- Closes the spin motor of a rate table and carries what reads and feeds it. Datum: the motor seat's face and axis; angles from x.
- Seat: 230 mm bore; eight M5 taps on 242 mm, the first at 22.5°. In the bore, the stator's ring ends 4 mm below the seat's face, and the windings 5 mm below it; the plate must touch neither.
- Turning in the middle: a hub whose screw heads reach 146 mm diameter, 1 mm below the seat's face.
- Two read-head brackets at 45° and 225°: M4 screws at 92 mm radius, 11 mm to each side.
- Circuit board at 135°: four M3 posts, 20 × 30 mm, centred at 95 mm radius.
- Motor socket at x = 109: M4 screws at y = ±23, a 5 mm lead between them.
- Slip ring arm: M4 posts at (±12, 100).
- Two M4 earth lugs, at (90, -8) and (88, -58).
- A drum with a 254 mm bore passes over it.
- Light loads; the read heads must not shift.
- 30 a year.

This is a round plate with many small holes, so it is turned from 6061-T6 and then drilled. The metal stays bare, which lets the earth lugs make contact.

The outside is 252 mm, which takes the M5 circle and still passes the drum. A 3 mm spigot of 229.91 mm centres the plate, and with it the read heads, in the 230 mm seat.

The 150 mm bore clears the turning screw heads by 2 mm a side. The flange is 10 mm thick, 13 mm with the spigot. That gives the M4 threads for brackets and arm posts 9.5 mm and the M3 threads for the board 8 mm; their core holes are drilled right through. An 8 mm hole between the socket's screws leads the motor's wires through.

CAD program (build123d, mm):

```python
"""Spin plate."""

import math
from typing import NamedTuple
from build123d import *

PLATE_T = 10
MOTOR_D = 230
PLATE_SPIGOT = 3
HEAD_ANGLES = (45, 225)
PLATE_HOLE_D, SPIN_PLATE_D, LEAD_R, LEAD_HOLE_D, BOND_AT = 150, 252, 109, 8, (90, -8)  # the last is the lug that takes the earth on to the platter
INLET_SCREW_Y = 23
BOARD_R = 95
BOARD_ANGLE = 135
BOARD_LIFT = 6
BOARD_POSTS = [(x, y) for x in (-10, 10) for y in (-15, 15)]
ARM_POSTS = [(-12, 100), (12, 100)]
SEAT_FIT = 0.09
DOWN = (Align.CENTER, Align.CENTER, Align.MAX)
SIDES = (1, -1)
COARSE = {3: 0.5, 4: 0.7, 5: 0.8, 6: 1, 8: 1.25, 12: 1.75, 16: 2}
CORE = {(8, 1.25): 6.8, (12, 1.75): 10.2}


class Holes(NamedTuple):
    """Like holes: their mouths, the way in, and "drill", "ream", "tap" or "slot". through: the thickness, if they break through. sink: a counterbore's diameter and depth. edge: the chamfer at the mouth."""
    name: str
    at: list
    way: tuple
    kind: str
    d: float
    depth: float
    through: float = 0
    sink: tuple = (0, 0)
    fine: float = 0
    edge: float = 0
    mouth = property(lambda h: h.sink[0] or h.d)
    pitch = property(lambda h: h.fine or COARSE[h.d])
    core = property(lambda h: CORE.get((h.d, h.pitch), h.d - h.pitch))
    drilled = property(lambda h: h.through or h.depth + (3 * h.pitch if h.kind == "tap" else 0))

    def seats(self):
        """Where the screws of these holes bear."""
        return [Plane(Vector(p) + Vector(self.way) * self.sink[1], z_dir=-Vector(self.way)).location for p in self.at]


def drill(*groups):
    """Cuts groups of holes into the part that is being built."""
    for holes in groups:
        steps = [(holes.d, holes.depth), holes.sink] + ([(holes.core, holes.drilled)] if holes.kind == "tap" and holes.drilled > holes.depth else [])
        with Locations(*[Plane(p, z_dir=-Vector(holes.way)) for p in holes.at]):
            for d, depth in steps:
                if d:
                    Cylinder(d / 2, depth, align=DOWN, mode=Mode.SUBTRACT)
            if holes.edge:
                Cone(holes.mouth / 2 - holes.edge, holes.mouth / 2 + holes.edge, 2 * holes.edge, align=DOWN, mode=Mode.SUBTRACT)


def polar(r, angle):
    return r * math.cos(math.radians(angle)), r * math.sin(math.radians(angle))


def circle_of(pcd, count, z, first=0):
    return [(*polar(pcd / 2, first + k * 360 / count), z) for k in range(count)]


def at_height(points, z):
    return [(p[0], p[1], z) for p in points]


def turned_by(points, angle):
    return [tuple(Vector(p).rotate(Axis.Z, angle)) for p in points]


def broken(corners):
    """The points of a half section from (r, z) or (r, z, chamfer) corners."""
    points = []
    for before, corner, after in zip(corners[-1:] + corners, corners, corners[1:] + corners[:1]):
        here = Vector(*corner[:2])
        ends = [here + (Vector(*other[:2]) - here).normalized() * corner[2] for other in (before, after)] if corner[2:] else [here]
        points += [(p.X, p.Y) for p in ends]
    return points


def half_section(corners):
    with BuildSketch(Plane.XZ) as section:
        Polygon(*broken(corners), align=None)
    return section.sketch


TO_FLOOR = (0, 0, -1)
PLATE_PCD = 242


def turned(corners, *holes):
    """A piece that is revolved from its half section, and drilled."""
    with BuildPart() as piece:
        revolve(half_section(corners), Axis.Z)
        drill(*holes)
    return piece.part


BRACKET_SCREWS = [(92, s * 11) for s in SIDES]
BOARD = Rot(0, 0, BOARD_ANGLE - 90) * Pos(0, BOARD_R, PLATE_T + BOARD_LIFT)
PLATE_FULL, PLATE_PILOT_D = PLATE_T + PLATE_SPIGOT, MOTOR_D - SEAT_FIT
PLATE_SCREWS = Holes("plate screws", circle_of(PLATE_PCD, 8, PLATE_T, 22.5), TO_FLOOR, "drill", 5.5, PLATE_T, PLATE_T)
BRACKET_TAPS = Holes("brackets", [p for a in HEAD_ANGLES for p in turned_by(at_height(BRACKET_SCREWS, PLATE_T), a)], TO_FLOOR, "tap", 4, 9.5, PLATE_FULL)
BOARD_TAPS = Holes("board posts", [tuple((BOARD * Pos(x, y, -BOARD_LIFT)).position) for x, y in BOARD_POSTS], TO_FLOOR, "tap", 3, 8, PLATE_FULL)


class Inlet(NamedTuple):
    """Where a motor's socket stands on its plate, and the lug that earths the plate."""
    x: float
    lug: tuple
    lead = property(lambda s: (math.copysign(LEAD_R, s.x), 0))

    def holes(self, thickness):
        screws = [(self.x, s * INLET_SCREW_Y) for s in SIDES]
        return [Holes("motor lead", at_height([self.lead], PLATE_T), TO_FLOOR, "drill", LEAD_HOLE_D, PLATE_FULL, PLATE_FULL),
                Holes("motor socket and earth", at_height([*screws, self.lug], PLATE_T), TO_FLOOR, "tap", 4, PLATE_T, thickness)]


SPIN_INLET = Inlet(LEAD_R, (88, -58))
SPIN_PLATE_HOLES = [PLATE_SCREWS, BRACKET_TAPS, BOARD_TAPS, *SPIN_INLET.holes(PLATE_FULL),
                    Holes("arm posts and the platter's earth", at_height([*ARM_POSTS, BOND_AT], PLATE_T), TO_FLOOR, "tap", 4, 9.5, PLATE_FULL)]
SPIN_PLATE_SECTION = [(PLATE_HOLE_D / 2, -PLATE_SPIGOT, 0.5), (PLATE_PILOT_D / 2, -PLATE_SPIGOT, 0.5), (PLATE_PILOT_D / 2, 0), (SPIN_PLATE_D / 2, 0, 0.5), (SPIN_PLATE_D / 2, PLATE_T, 0.5), (PLATE_HOLE_D / 2, PLATE_T, 0.5)]

result = turned(SPIN_PLATE_SECTION, *SPIN_PLATE_HOLES)
```
